- Links a wheelchair legrest's tube to the folding bracket of its calf pad, and swings aside for transfers.
- Datum: an M6 hinge bolt parallel to the leg tube. The tube is 32 mm in diameter, its axis 23.5 mm behind the bolt. On its inboard side a flat rib, 10 mm wide, stands 17 mm from the tube's axis; the arm rests on it in use.
- The bracket's M6 bolt is parallel, 73 mm behind the datum and 38 mm inboard.
- Both forks are 23 mm wide; a washer and a bush flange take 1.8 mm of that.
- The bracket's web ends 8 mm behind its bolt, 4 to 11 mm outboard of it. The arm must stop it when straight and when folded 90° inboard.
- The calf pushes back with 150 N, 114 mm inboard of the datum.
- Quantity: 3,000 a year.

The calf's push turns the arm about the front bolt with 150 × 0.114 = 17 N·m. The arm passes round the tube's inboard side, so that this moment presses it onto the rib instead of swinging it open.

It is a flat outline of constant thickness, laser-cut from 20 mm 6061-T6 plate; the two hinge holes are drilled afterwards at 6.2 mm. In the 23 mm forks that thickness leaves 1.2 mm of room. The band is 8 mm wide: 17,000/213 = 80 MPa at most, a third of yield.

From a 13 mm boss the band curves round the tube, runs flat over the rib, then cranks inboard to the second bolt. The knuckle there has a flat 8 mm behind the bolt, which meets the end of the bracket's web when straight. A lip on its inboard side catches the web after 90°. Both stops are part of the cut outline and need no extra pieces.

CAD program (OpenSCAD, mm):

```openscad
// Calf arm.

$fn = 96;

rib_y = 17;
boss_d = 13;
hinge_hole = 6.2;
calf_w = 20;
calf_t = 8;
crank_x = 30;
elbow_x = 73;
elbow_y = 38;
knuckle = 8;
bracket_t = 7;
bracket_y = 4;
bracket_back = bracket_y + bracket_t;

// Points along an arc from angle a0 up to, but not including, a1.
function arc(c, r, a0, a1) =
    let (n = ceil($fn * abs(a1 - a0) / 360))
    [for (i = [0 : n - 1])
        let (a = a0 + (a1 - a0) * i / n)
        c + r * [cos(a), sin(a)]];

// The band wraps the leg tube and bears on its rib, and is cranked inboard to
// the bracket's bolt; the knuckle's two flats stop the bracket.
module calf_arm_section() {
    outer = rib_y + calf_t;
    boss_r = boss_d / 2;
    centre = boss_r - outer;
    // where the boss runs into the inside of the band
    meet_x = (pow(centre, 2) + pow(boss_r, 2) - pow(rib_y, 2)) / (2 * centre);
    meet_y = -sqrt(pow(boss_r, 2) - pow(meet_x, 2));
    left = -knuckle - elbow_x;
    right = knuckle - elbow_x;
    stop_x = -elbow_x - bracket_y;

    polygon(concat(
        arc([0, 0], boss_r, 0, 360 + atan2(meet_y, meet_x)),
        arc([centre, 0], rib_y, atan2(meet_y, meet_x - centre), -90),
        [
            [centre, -rib_y],
            [-crank_x, -rib_y],
            [right, bracket_back - elbow_y],
            [left, bracket_back - elbow_y]
        ],
        arc([-elbow_x, -elbow_y], knuckle, 180, 180 + acos(bracket_y / knuckle)),
        [
            [stop_x, -elbow_y - sqrt(pow(knuckle, 2) - pow(bracket_y, 2))],
            [stop_x, -elbow_y - knuckle - 3],
            [right, -elbow_y - knuckle - 3],
            [right, bracket_back - elbow_y - calf_t],
            [-crank_x, -outer]
        ],
        arc([centre, 0], outer, -90, 0)
    ));
}

linear_extrude(height = calf_w, center = true)
    difference() {
        calf_arm_section();
        for (p = [[0, 0], [-elbow_x, -elbow_y]])
            translate(p)
                circle(d = hinge_hole);
    }
```
